Design the output shaft of a 90 degree chain-driven actuator. Datum: the chain's mid-plane on the axis, rear positive.

- Chain No. 40: pitch 12.7, roller 7.92, 7.9 between plates. Its strands hang 32.5 mm each side of the axis, in a room 82 across and 20 wide.
- Two 6009 bearings, 45 x 16, inner faces at ±10.
- U-cup packings for 45 mm, between 28.5 and 35.5 on each side.
- Front end at -41: a stop disc centres on 40 mm over the last 2 mm. Its M6 screws sit at 60, 120, 240 and 300 degrees and its 5 mm dowels at 0 and 180, on a 30 mm circle.
- Rear end at +65: tools need six M6 on a 30 mm circle and a 20 H7 recess.
- A 12 mm hose passes through.

Loads: 29 N m, 4.7 kN from the chain, 392 N radially at the rear face. It runs in oil. 400 a year.

Strands 65 mm apart on 12.7 mm pitch mean 16 teeth, with a pitch circle of 65.1 mm. I cut them into the shaft itself, turned from C45 bar, so no key or hub joint can work loose. The teeth are 7.2 mm wide, and the gaps have a 4.1 mm seat radius for an 8 mm end mill. Their floors lie at 28.4 mm radius, so the cutter passes over the 50 mm hub without touching it.

Load hardly matters: 4.7 kN midway between bearings 36 mm apart bends the shaft with 42 N m at most, which even at the 44.4 mm undercut would be only 5 MPa. The screw circle sets the ends at 40 mm, which leaves about 1.7 mm outside the widest part of the M6 holes.

The hub's faces locate both bearings. The journals are ground, a press fit under the bearings and slightly smaller under the packings, with a ramp at each end for the lips. The bore is 14 mm. A dimple marks the tooth that takes the chain's first link.

The part in FreeCAD (millimetres):

```python
"""Sprocket shaft."""

import FreeCAD as App
import Part
from FreeCAD import Vector
from math import cos, radians, sin, tan

M6 = (6, 1, 5)
DRILL_PAST = 2  # pitches of drilled hole under a blind thread
DRILL_POINT = 140
REAM_STOCK, REAM_SHORT = 0.2, 0.6  # the drill under a reamer: so much thinner, so much deeper
SCREW_SEAT = {5: (5.5, 9.5, 5.2), 6: (6.6, 11, 6.3), 8: (9, 14, 8.2)}  # hole, counterbore, its depth
LEAD_IN = 0.5
SEAL_RAMP, SEAL_RAMP_L = 0.6, 1.5  # lead-in that a seal passes
SLIP = 0.06  # comes off a spigot
PITCH = 12.7
TEETH, TOOTH_W, TIP_D = 16, 7.2, 70
SEAT_R, SEAT_ANGLE, FLANK_R, FLANK_ANGLE = 4.1, 128, 18, 22  # tooth gap to ISO 606
TOOTH_TAPER, TOOTH_TAPER_D = 1, 63
PITCH_R = PITCH / 2 / sin(radians(180 / TEETH))
SHORT_STRAND = 4  # pins under the axis on the side whose piston is up
HOUSING_D = 70
PILOT_H = 3
JOURNAL_D = 45
BEARING_W = 16
RING_RELIEF = 1
SHAFT_BORE, SHAFT_PCD = 14, 30
HUB_D, HUB_W, UNDERCUT_D, UNDERCUT_W, SHOULDER_R = 50, 20, 44.4, 2, 0.8
END_D, OUTPUT_L, OUTPUT_STEP = 40, 30, 5  # from the housing's rear face
REGISTER_D, REGISTER_DEPTH, OUTPUT_HOLES, SHAFT_TAP = 20, 15, 6, 14
SEAT_FIT, LAND_FIT = 0.01, -0.04  # k6 under the bearings, h9 under the packings
TIMING_R, TIMING_D = 28.5, 4  # dimple under the tooth that takes the chain's first inner link
DISC_GAP = 1
DISC_SCREW_ANGLES = (60, 120, 240, 300)
DISC_RECESS = 2
DISC_TAP = 22
DISC_SCREW_RELIEF = 10
DOWEL_ANGLES = (0, 180)
DOWEL_TIGHT_L = 7
DOWEL_TIGHT_D = 4.98
FACE = HOUSING_D / 2
PILOT_FACE = FACE + PILOT_H
BEARING_END = HUB_W / 2 + BEARING_W
GLAND_MOUTH = BEARING_END + RING_RELIEF
DISC_BACK = PILOT_FACE + DISC_GAP
SHAFT_FRONT, SHAFT_REAR = -DISC_BACK - DISC_RECESS, FACE + OUTPUT_L


def polar(r, angle):
    return r * cos(radians(angle)), r * sin(radians(angle))


def bolt_circle(d, count, start=0):
    return [polar(d / 2, start + 360 * k / count) for k in range(count)]


OUTPUT_SPOTS = bolt_circle(SHAFT_PCD, OUTPUT_HOLES)
DISC_SCREW_SPOTS = [polar(SHAFT_PCD / 2, a) for a in DISC_SCREW_ANGLES]
DOWEL_SPOTS = [polar(SHAFT_PCD / 2, a) for a in DOWEL_ANGLES]
TIMING_SPOT = polar(TIMING_R, (SHORT_STRAND - 2) * 360 / TEETH)


def groove(d, floor_d, middle, width):
    return [(d, middle - width / 2), (floor_d, middle - width / 2), (floor_d, middle + width / 2), (d, middle + width / 2)]


def high_edge(d, z, size=LEAD_IN):
    return [(d, z - size), (d - 2 * size, z)]


def high_mouth(d, z, size=LEAD_IN):
    return [(d, z - size), (d + 2 * size, z)]


def shaft_side(step, end, stock=0):
    """From the sprocket's tip to one end; stock is left on the ground diameters."""
    seat, land = JOURNAL_D + (stock or SEAT_FIT), JOURNAL_D + (stock or LAND_FIT)
    return [(TIP_D, TOOTH_W / 2 - TOOTH_TAPER), (TOOTH_TAPER_D, TOOTH_W / 2), (HUB_D, TOOTH_W / 2), (HUB_D, HUB_W / 2),
            *groove(seat, UNDERCUT_D, (HUB_W + UNDERCUT_W) / 2, UNDERCUT_W), (seat, GLAND_MOUTH), (land, GLAND_MOUTH),
            (land, step - SEAL_RAMP_L * (1 + stock / 2 / SEAL_RAMP)), (JOURNAL_D - 2 * SEAL_RAMP, step), (END_D - SLIP, step), *high_edge(END_D - SLIP, end)]


SHAFT_INSIDE = [(SHAFT_BORE, SHAFT_FRONT), (SHAFT_BORE, SHAFT_REAR - REGISTER_DEPTH), (REGISTER_D, SHAFT_REAR - REGISTER_DEPTH),
                *high_mouth(REGISTER_D, SHAFT_REAR)]


def half_section(outside, inside):
    points = [Vector(d / 2, 0, z) for d, z in outside + inside[::-1]]
    return Part.Face(Part.makePolygon(points + points[:1]))


def point_length(d, point=DRILL_POINT):
    return d / 2 / tan(radians(point / 2))


def drill_depth(thread, depth):
    return depth + DRILL_PAST * thread[1]


def reamer_drill(d):
    return round(d - REAM_STOCK, 1)


def drilled(d, depth, point=DRILL_POINT):
    """A blind hole with its drill point, down from z = 0."""
    section = half_section([(0, -depth - point_length(d, point)), (d, -depth), (d, 0)], [(0, 0)])
    return section.revolve(Vector(0, 0, 0), Vector(0, 0, 1), 360)


def tapped(thread, depth, point=DRILL_POINT):
    hole = drilled(thread[2], drill_depth(thread, depth), point)
    return hole.fuse(Part.makeCylinder(thread[0] / 2, depth, Vector(0, 0, -depth))).removeSplitter()


def relieved(thread, depth, relief, point=DRILL_POINT):
    """A tapped hole that is drilled clear at its mouth, so that its screw stretches over that length too and keeps its preload."""
    return tapped(thread, depth, point).fuse(drilled(SCREW_SEAT[thread[0]][0], relief)).removeSplitter()


def reamed(d, depth):
    hole = drilled(reamer_drill(d), depth + REAM_SHORT)
    return hole.fuse(Part.makeCylinder(d / 2, depth, Vector(0, 0, -depth))).removeSplitter()


def tooth_flank():
    """Where a flank of the gap on +X leaves the roller seat, its middle, and where it ends beyond the tip."""
    roller = Vector(PITCH_R, 0, 0)
    seat_end = roller + Vector(*polar(SEAT_R, 180 - SEAT_ANGLE / 2), 0)
    flank_centre = roller + Vector(*polar(SEAT_R + FLANK_R, 180 - SEAT_ANGLE / 2), 0)
    flank_middle = flank_centre + Vector(*polar(FLANK_R, FLANK_ANGLE / 2 - SEAT_ANGLE / 2), 0)
    return seat_end, flank_middle, flank_centre + Vector(*polar(FLANK_R, FLANK_ANGLE - SEAT_ANGLE / 2), 0)


def tooth_gap():
    flank = tooth_flank()
    seat_end, flank_middle, flank_end = flank
    low_seat_end, low_flank_middle, low_flank_end = [Vector(p.x, -p.y, 0) for p in flank]
    arcs = [
        Part.Arc(seat_end, Vector(PITCH_R - SEAT_R, 0, 0), low_seat_end),
        Part.Arc(low_seat_end, low_flank_middle, low_flank_end),
        Part.Arc(low_flank_end, Vector(flank_end.Length, 0, 0), flank_end),
        Part.Arc(flank_end, flank_middle, seat_end),
    ]
    return Part.Face(Part.Wire([arc.toShape() for arc in arcs]))


front = [(d, -z) for d, z in shaft_side(PILOT_FACE, -SHAFT_FRONT)[::-1]]
rear = shaft_side(FACE + OUTPUT_STEP, SHAFT_REAR)
roots = [(END_D, -PILOT_FACE), (HUB_D, -TOOTH_W / 2), (HUB_D, TOOTH_W / 2), (END_D, FACE + OUTPUT_STEP)]

shaft = half_section(front + rear, SHAFT_INSIDE).revolve(Vector(0, 0, 0), Vector(0, 0, 1), 360).removeSplitter()
shaft = shaft.makeFillet(SHOULDER_R, [edge for edge in shaft.Edges if isinstance(edge.Curve, Part.Circle)
                                      and (round(2 * edge.Curve.Radius), round(edge.Curve.Center.z, 1)) in roots])

gap = tooth_gap().translated(Vector(0, 0, -TOOTH_W)).extrude(Vector(0, 0, 2 * TOOTH_W))
shaft = shaft.cut([gap.rotated(Vector(0, 0, 0), Vector(0, 0, 1), (180 + 360 * k) / TEETH) for k in range(TEETH)])

dimple = point_length(TIMING_D)
cuts = [Part.makeCone(0, TIMING_D / 2, dimple, Vector(*TIMING_SPOT, TOOTH_W / 2 - dimple))]

# output face: 6 x M6 on PCD 30
output_hole = tapped(M6, SHAFT_TAP)
cuts += [output_hole.translated(Vector(x, y, SHAFT_REAR)) for x, y in OUTPUT_SPOTS]

# disc face: holes go in along +Z
disc_hole = relieved(M6, DISC_TAP, DISC_SCREW_RELIEF).rotated(Vector(0, 0, 0), Vector(1, 0, 0), 180)
cuts += [disc_hole.translated(Vector(x, -y, SHAFT_FRONT)) for x, y in DISC_SCREW_SPOTS]
dowel_hole = reamed(DOWEL_TIGHT_D, DOWEL_TIGHT_L).rotated(Vector(0, 0, 0), Vector(1, 0, 0), 180)
cuts += [dowel_hole.translated(Vector(x, -y, SHAFT_FRONT)) for x, y in DOWEL_SPOTS]

result = shaft.cut(cuts).removeSplitter()
Part.show(result)
```
